We need the water's way round a pool robot's propeller, from an open intake to the outlet. No 8.6 mm finger may reach the blades from the intake side.

Datum: the pump's axis, with x = 0 on the motor cap's flange, outward positive. The flange is 76 mm across, with a centring step 70.2 mm wide and 1.1 high. Screw holes for this part lie at radius 42, 120° apart, one level with the axis; other screws' heads, 5.5 mm across, sit midway between them. The propeller is 56 mm across and turns between x 24 and 42. The outlet's face is centred at x 58.9, 3.6 mm above the axis, and its 47.4 mm bore rises at 25°. The roof is 45 mm above the axis at x 0 and 38 at x 33.

Flow is 16.5 m³/h. 40,000 a year, in chlorinated water.

Guard, shroud and elbow can be one ABS moulding, which also keeps the shroud true to the shaft: its foot ring fits over the cap's step with 0.1 mm of play on the radius.

From the foot, 24 bars 2.2 mm thick lead to the shroud. At their inner side the gaps are 7.0 to 7.2 mm, so the finger stops there. Together they leave about 3,280 mm² over 19.5 mm of length, and the water enters at 1.4 m/s. The bars lie along the axis, so core and cavity can shut on each other between them and no slide is needed.

A bell mouth then leads into a bore of 58.5 mm, 1.25 mm clear of the blades on the radius. Past the propeller the duct narrows to 48 mm and tilts up to meet the outlet squarely. It stops 0.5 mm short, so the two never push on each other. Walls are 2.5 mm, thinning to 1.5 at the top of the elbow's mouth, and three lugs take the screws.

CAD program (CadQuery, mm):

```python
"""Duct. x runs along the pump's axis from the pump's middle; the motor cap's flange lies at x = 67."""

import math
import cadquery as cq

WALL = 2.5
PIN_DRAFT = 0.6  # on the guard's bars, in degrees
SCREW_HOLE = 3.3
JET_X, JET_Z, JET_RISE = 130, 170.5, 25
SPIGOT_BORE = 24
OUTLET_FLANGE_T = 2
PUMP_Z = 165
HOUSING_HALF_L = 64
CAP_SCREW_R = 42
CAP_SCREWS = 6
CAP_FLANGE = 3
CAP_RIM_R = 38
SHROUD_R, SHROUD_FROM, SHROUD_TO, DUCT_GAP = 29.25, 89, 108, 0.5
CAGE_R, CAGE_BARS, CAGE_BAR = 35.2, 24, 2.2  # finger guard round the intake, with gaps of 7


def polar(radius, angle):
    return radius * math.cos(math.radians(angle)), radius * math.sin(math.radians(angle))


def station(x):
    return cq.Workplane("YZ", origin=(x, 0, 0))


DUCT_SCREW_ANGLES = [360 * k / CAP_SCREWS for k in range(0, CAP_SCREWS, 2)]
DUCT_SCREW_PLACES = [polar(CAP_SCREW_R, angle) for angle in DUCT_SCREW_ANGLES]


def duct_body(grow):
    """The water's way from the bell mouth past the propeller to the outlet, grown outward."""
    r = SHROUD_R + grow
    back_x, back_z = polar(WALL + OUTLET_FLANGE_T + DUCT_GAP, JET_RISE)
    dir_x, dir_z = polar(1, JET_RISE)
    outlet = cq.Plane(
        origin=(JET_X - back_x, 0, JET_Z - PUMP_Z - back_z),
        xDir=(0, 1, 0),
        normal=(dir_x, 0, dir_z),
    )
    shroud = (
        cq.Workplane("XY")
        .polyline([
            (SHROUD_FROM, 0),
            (SHROUD_FROM, r + 2.6),
            (SHROUD_FROM + 2, r + 1),
            (SHROUD_FROM + 5, r + 0.25),
            (SHROUD_TO, r),
            (SHROUD_TO, 0),
        ])
        .close()
        .revolve(360, (0, 0, 0), (1, 0, 0))
    )
    spigot = (
        station(SHROUD_TO)
        .circle(r)
        .copyWorkplane(cq.Workplane(outlet))
        .circle(SPIGOT_BORE + grow)
        .loft()
    )
    return shroud.union(spigot)


DUCT_FOOT, BELL_R = HOUSING_HALF_L + CAP_FLANGE, SHROUD_R + WALL + 2.6


def make_duct():
    """The shroud stands on a cage of bars, which keeps fingers from the propeller while the top is off."""
    ring = DUCT_FOOT + WALL
    bar = (
        cq.Workplane("XY")
        .polyline([
            (ring, CAGE_R),
            (ring, CAP_RIM_R - 0.2),
            (SHROUD_FROM + 2, BELL_R + 2.2),
            (SHROUD_FROM + 7, SHROUD_R + 2),
            (SHROUD_FROM + 2, SHROUD_R + 2),
            (SHROUD_FROM, BELL_R),
        ])
        .close()
        .revolve(10, (0, 0, 0), (1, 0, 0))
        .rotate((0, 0, 0), (1, 0, 0), -5)
        .intersect(
            station(ring).center(CAGE_R, 0).rect(20, CAGE_BAR).extrude(SHROUD_TO - ring, taper=PIN_DRAFT)
        )
    )
    bars = cq.Workplane("XY").newObject(
        [bar.rotate((0, 0, 0), (1, 0, 0), 360 * k / CAGE_BARS).val() for k in range(CAGE_BARS)]
    )

    foot = station(DUCT_FOOT).circle(CAP_RIM_R).extrude(WALL)
    lug = station(DUCT_FOOT).center(CAP_SCREW_R / 2, 0).slot2D(CAP_SCREW_R + 8.5, 8.5).extrude(WALL)
    for angle in DUCT_SCREW_ANGLES:
        foot = foot.union(lug.rotate((0, 0, 0), (1, 0, 0), angle))
    foot = foot.cut(station(DUCT_FOOT).circle(CAGE_R).extrude(WALL))
    foot = foot.cut(station(DUCT_FOOT).pushPoints(DUCT_SCREW_PLACES).circle(SCREW_HOLE / 2).extrude(WALL))

    return foot.union(duct_body(WALL)).union(bars).cut(duct_body(0))


result = make_duct()
```
